An exoskeleton's corset has a metal band, 30 mm wide, round the back of the wearer's pelvis, and this part keeps him off it. From the end of each straight side leg, the band's inner face turns 26 degrees at 20 mm radius, runs 4 mm straight, turns 56 degrees at 87 mm, runs 9.6 mm straight, and meets the other half in a 16 degree arc of 500 mm radius. The side legs themselves lie behind padded plates. The wearer leans on it through clothing for a few minutes at a time, indoors. Two are needed a year.

Only the curved stretch between the side legs touches the wearer, so the liner stops where the legs begin. Measured along its middle, that is a strip about 350 mm long.

Foam sheet, 3 mm thick, is cut to the band's full width of 30 mm, so that no metal edge stays bare. It has no holes, because it is glued over its whole face.

The tightest bend leaves the foam an inside radius of 17 mm. The strip is bent warm to the band's shape before gluing, so that it doesn't pull away at the two 26 degree corners. A flat strip is all the tooling that two pieces a year deserve.

CAD program (OpenSCAD, mm):

```openscad
// Band liner.

$fn = 96;

LEG_Y = 195;
BACKING_O = -46;
BAND_T = 2;
BAND_W = 30;
LINER_T = 3;
BAND_HALF = LEG_Y + BACKING_O + BAND_T;
// flats, and bends as [angle, inside radius]
BAND_CORNER = [[26, 20], 4, [56, 87]];
BAND_BACK = [16, 500];
BEND_STEP = 0.5;  // degrees per facet of a bend

// The point at height z off the underside, at a place [x, z, heading].
function spot(place, z) =
    [place[0] - z * sin(place[2]), place[1] + z * cos(place[2])];

function flat_end(place, length) =
    [place[0] + length * cos(place[2]), place[1] + length * sin(place[2]), place[2]];

function bend_end(place, angle, radius) =
    let (centre = spot(place, radius), heading = place[2] + angle)
    concat(spot([centre[0], centre[1], heading], -radius), [heading]);

// Where each flat or bend of a bent strip starts, and where the strip ends: X along it, Z off its underside.
function stations(path, t, places = [[0, 0, 0]], i = 0) =
    i == len(path) ? places :
    let (leg = path[i],
         end = is_list(leg) ? bend_end(places[i], leg[0], leg[1] + t)
                            : flat_end(places[i], leg))
    stations(path, t, concat(places, [end]), i + 1);

// The path with its bends split into facets.
function faceted(path) = [
    for (leg = path)
        if (is_list(leg))
            let (n = ceil(leg[0] / BEND_STEP))
            for (i = [1:n]) [leg[0] / n, leg[1]]
        else
            leg
];

module strip_section(path, t) {
    places = stations(faceted(path), t);
    polygon(concat(
        [for (place = places) spot(place, 0)],
        [for (i = [len(places) - 1:-1:0]) spot(places[i], t)]
    ));
}

HALF_BACK = stations(concat(BAND_CORNER, [[BAND_BACK[0] / 2, BAND_BACK[1]]]), BAND_T);
BAND_FLAT = (BAND_HALF - HALF_BACK[len(HALF_BACK) - 1][1]) / cos(BAND_BACK[0] / 2);
// The band between its legs
BAND_PATH = concat(
    BAND_CORNER,
    [BAND_FLAT, BAND_BACK, BAND_FLAT],
    [for (i = [len(BAND_CORNER) - 1:-1:0]) BAND_CORNER[i]]
);
LINER_PATH = [for (leg = BAND_PATH) is_list(leg) ? [leg[0], leg[1] - LINER_T] : leg];

module liner() {
    rotate([90, 0, 0])
        linear_extrude(height = BAND_W, center = true)
            strip_section(LINER_PATH, LINER_T);
}

liner();
```
